A guide roller has to be set against a column that is never quite round or straight. This part sits inside the roller, carries it and adjusts it.

- It stands between two steel plates, 67 mm apart, and an M12 bolt runs through plates and part. Take the lower plate's face as datum.
- The roller's two ball bearings have a 20 mm bore. Their inner rings, 28.6 mm outside, form a stack from 0 to 52 mm.
- The roller's axis must move at least 2 mm toward the column and 2 mm away, with roller and bolt in place.
- Setting is by a common open-ended spanner, and tightening the bolt must fix it.
- Radial load is up to 4 kN.
- It works outdoors, in dust.
- 600 are needed a year.

One turned piece in zinc-plated C45 does the carrying and the setting. Its shank is 19.96 mm, a sliding fit in the bearings, and 53 mm long, 1 mm more than the inner rings. The bolt therefore clamps the part and not the bearings.

The 12.5 mm bolt hole is bored 2.5 mm off centre. Turning the part moves the roller by up to 2.5 mm either way. More throw isn't available, as the shank's wall is already down to 1.2 mm on its thin side, where bolt and bearings back it, and the chamfer leaves only 0.2 mm of that at the lower end face.

The head fills the remaining 14 mm up to the top plate and has two flats 24 mm apart for the spanner. At 28 mm in diameter it touches only the inner ring. The roller can turn the part back with no more than 4 kN × 2.5 mm = 10 N m, which the clamped faces resist.

The part in build123d (millimetres):

```python
"""Roller eccentric. The roller's bearings sit on it; it is turned by its flats, and the axle bolt clamps it between the plates. z = 0 is under its head, 53 mm above the lower plate's face."""

from build123d import *

LEAD_IN = 1
ROLLER_GAP = 67
ROLLER_BORE = 20
ECCENTRIC, AXLE_HOLE = 2.5, 12.5  # the throw, which sets the roller against the column or backs it off, and the bolt's hole
ECCENTRIC_HEAD_D, ECCENTRIC_HEAD_H, ECCENTRIC_FLATS = 28, 14, 24  # high enough for a common spanner between top plate and roller


def half_section(points):
    """Radius and height of a piece that is turned about z; a third number is the fillet at that corner."""
    with BuildSketch(Plane.XZ) as section:
        with BuildLine():
            Polyline(*[point[:2] for point in points], close=True)
        make_face()
        for r, z, radius in (point for point in points if len(point) == 3):
            fillet(section.vertices().sort_by_distance((r, z, 0))[0], radius)
    return section.sketch


ON_BASE = (Align.CENTER, Align.CENTER, Align.MIN)


def head_points(d, h):
    """z = 0 is under the head."""
    return [(d / 2, 0), (d / 2, h - LEAD_IN), (d / 2 - LEAD_IN, h)]


def shank_points(d, length):
    return [(d / 2 - LEAD_IN, -length), (d / 2, LEAD_IN - length), (d / 2, 0)]


def headed_pin(points, flats=0):
    head, top = points[-2][0], points[-1][1]
    with BuildPart() as pin:
        revolve(half_section([(0, points[0][1]), *points, (0, top)]), Axis.Z)
        if flats:
            with Locations((0, flats, 0), (0, -flats, 0)):
                Box(2 * head, flats, top, align=ON_BASE, mode=Mode.SUBTRACT)
    return pin.part


ECCENTRIC_POINTS = [*shank_points(ROLLER_BORE - 0.04, ROLLER_GAP - ECCENTRIC_HEAD_H), *head_points(ECCENTRIC_HEAD_D, ECCENTRIC_HEAD_H)]

with BuildPart() as eccentric:
    add(headed_pin(ECCENTRIC_POINTS, ECCENTRIC_FLATS))
    with Locations((ECCENTRIC, 0)):
        Hole(AXLE_HOLE / 2)

result = eccentric.part
```
